Design the pinion that sits on the swing motor and drives the wheel far below it. All depths are down from the motor's flange.

The shaft is 35 mm across, with its shoulder at 10 mm and its end at 79 mm. It has a 10 x 8 x 50 key and an M12 thread in its end. The wheel has 106 teeth, module 2.5, 20°, its axis is 175 mm away, and its teeth lie from 167 to 197 mm. The chamber's floor is at 203 mm. A ball bearing 65 x 100 x 18 has its place from 141 to 159 mm; its outer ring floats in the housing. The pinion goes in from above through that 100 mm seat.

The motor gives 35 N m, 87.5 at peak, and up to 3,000 rpm. The gears run in grease. One a robot, 300 a year.

The middle of the mesh lies 103 mm beyond the shaft's end, so the pinion is a long sleeve, from 10 to 199 mm. Its 34 teeth (140 less the wheel's 106) have a tip diameter of 90 mm and pass the 100 mm seat. They are 34 mm long, 2 mm more than the wheel at each end.

At peak the mesh pushes with 87.5 / 0.0425 / cos 20° = 2.2 kN. Hung 182 mm out, that would bend the motor's shaft, so the bearing sits right above the teeth, on a ground 65 mm journal against a 72 mm shoulder. The hub above is 62 mm, so that the ring slides over it.

The 35 mm keyed bore ends at 79.5 mm, half a millimetre past the shaft. Below, it opens to 46 mm, which lets a disc and screw in from the toothed end to clamp the sleeve. 16MnCr5 is hobbed and case-hardened for wear.

The model, in build123d:

```python
"""Swing pinion."""

import math
from functools import cache
from types import SimpleNamespace as Sizes
from build123d import *

PRESS = 0.02  # on a bearing's ground journal, m6
SWING_RV = Sizes(out=300, body=370, flange=440, seat=(70, 100), long=110, bore=130, sun=120, cranks=103, gears=92, tube=90,
                 case=(10, 16, 410), carrier=(9, 16, 240), o_rings=((378, 3), (280, 3)), ports=122, ratio=43, kg=80, rated=3900)
MAIN_MOTOR = Sizes(side=180, flange=20, spigot=114.3, circle=200, screw=12, shaft=35, reach=79, collar=10, end_tap=12,
                   key=(10, 8, 50), stator=150, brake=192, long=228, cap=120, socket=40, o_ring=(120, 3), kg=24)
SWING_STAGE = Sizes(rv=SWING_RV, motor=MAIN_MOTOR, module=2.5, wheel=106, pinion=34, face=30, hub=62, relief=46, angle=108, output=229, motor_z=550,
                    flange=170, screws=(6, 8, 148), bearing=(110, 140, 16), seal=(90, 110, 12), tube_bore=80)
WHEEL_UP = 14
PINION_BEARING, PINION_SHOULDER = (65, 100, 18), (72, 6)  # a 6013 carries the swing pinion next to its teeth; its outer ring floats
BACKLASH = 0.15  # on each gear; twice the usual, as the hardened flanks are not ground


def polar(length, angle):
    return Vector(length * math.cos(math.radians(angle)), length * math.sin(math.radians(angle)))


def turned(profile, edge=0):
    """A profile of (diameter, z) revolved about z, its corners rounded by edge."""
    with BuildPart() as part:
        with BuildSketch(Plane.XZ) as sketch:
            with BuildLine():
                Polyline(*[(d / 2, z) for d, z in profile], close=True)
            make_face()
            if edge:
                fillet([v for v in sketch.vertices() if v.X > 0.1], edge)
        revolve(axis=Axis.Z)
    return part.part


def broken(profile, size=0.5):
    """A turned profile with its outside square corners chamfered."""
    points = [Vector(d / 2, z) for d, z in profile]
    sense = sum(a.cross(b).Z for a, b in zip(points, points[1:] + points[:1]))
    out = []
    for before, here, after in zip(points[-1:] + points[:-1], points, points[1:] + points[:1]):
        come, go = (here - before).normalized(), (after - here).normalized()
        corner = here.X > 0 and abs(come.dot(go)) < 1e-6 and come.cross(go).Z * sense > 0
        out += [here - come * size, here + go * size] if corner else [here]
    return [(round(2 * p.X, 3), round(p.Y, 3)) for p in out]


def block(x0, x1, y0, y1, z0, z1, edge=0):
    solid = Solid.make_box(x1 - x0, y1 - y0, z1 - z0, Plane((x0, y0, z0)))
    return solid.fillet(edge, solid.edges()) if edge else solid


def cut(*solids):
    add(list(solids), mode=Mode.SUBTRACT)


def teeth(module, count):
    """The outline of an involute spur gear, 20 degrees, with a tooth on x."""
    pitch, pressure = module * count / 2, math.radians(20)
    base, root, tip = pitch * math.cos(pressure), pitch - 1.25 * module, pitch + module

    def half(r):
        roll = math.acos(min(base / r, 1))
        return math.degrees((math.pi * module / 2 - BACKLASH) / (2 * pitch) + math.tan(pressure) - pressure - math.tan(roll) + roll)

    radii, step, edges = (root, pitch - module / 8, tip), 360 / count, []
    for k in range(count):
        rise, fall = [[polar(r, k * step + way * half(r)) for r in radii] for way in (-1, 1)]
        edges += [Edge.make_three_point_arc(*rise), Edge.make_line(rise[-1], fall[-1]), Edge.make_three_point_arc(*fall[::-1]),
                  Edge.make_line(fall[0], polar(root, (k + 1) * step - half(root)))]
    return Face(Wire(edges))


def pinion_end(stage):
    """The pinion's toothed end, from the motor's flange."""
    return stage.output + stage.rv.long + WHEEL_UP - 2 - stage.motor_z


def pinion_profile(stage):
    motor, tip, end = stage.motor, stage.module * (stage.pinion + 2), pinion_end(stage)
    teeth_top, (journal_d, _, wide), (shoulder, high) = end + stage.face + 4, PINION_BEARING, PINION_SHOULDER
    seat = teeth_top + high
    neck = [(shoulder, teeth_top), (shoulder, seat), (journal_d + PRESS, seat), (journal_d + PRESS, seat + wide + 1), (stage.hub, seat + wide + 1)]
    return broken([(stage.relief, end), (tip, end), (tip, teeth_top), *(neck if stage is SWING_STAGE else [(stage.hub, teeth_top)]), (stage.hub, -motor.collar),
                   (motor.shaft, -motor.collar), (motor.shaft, -motor.reach - 0.5), (stage.relief, -motor.reach - 0.5)])


def keyway_to(motor):
    """DIN 6885: from the axis to the floor of the hub's keyway."""
    return motor.shaft / 2 + {10: 3.3, 6: 2.8}[motor.key[0]]


def pinion(stage):
    motor = stage.motor
    with BuildPart() as part:
        add(turned([(d + 0.02 * (d > stage.module * (stage.pinion + 1.9)), z) for d, z in pinion_profile(stage)]))
        extrude(teeth(stage.module, stage.pinion), amount=250, both=True, mode=Mode.INTERSECT)
        cut(block(0, keyway_to(motor), -motor.key[0] / 2, motor.key[0] / 2, -motor.reach - 1, 0))
    return part.part


@cache
def make_swing_pinion():
    return pinion(SWING_STAGE)


result = make_swing_pinion()
```
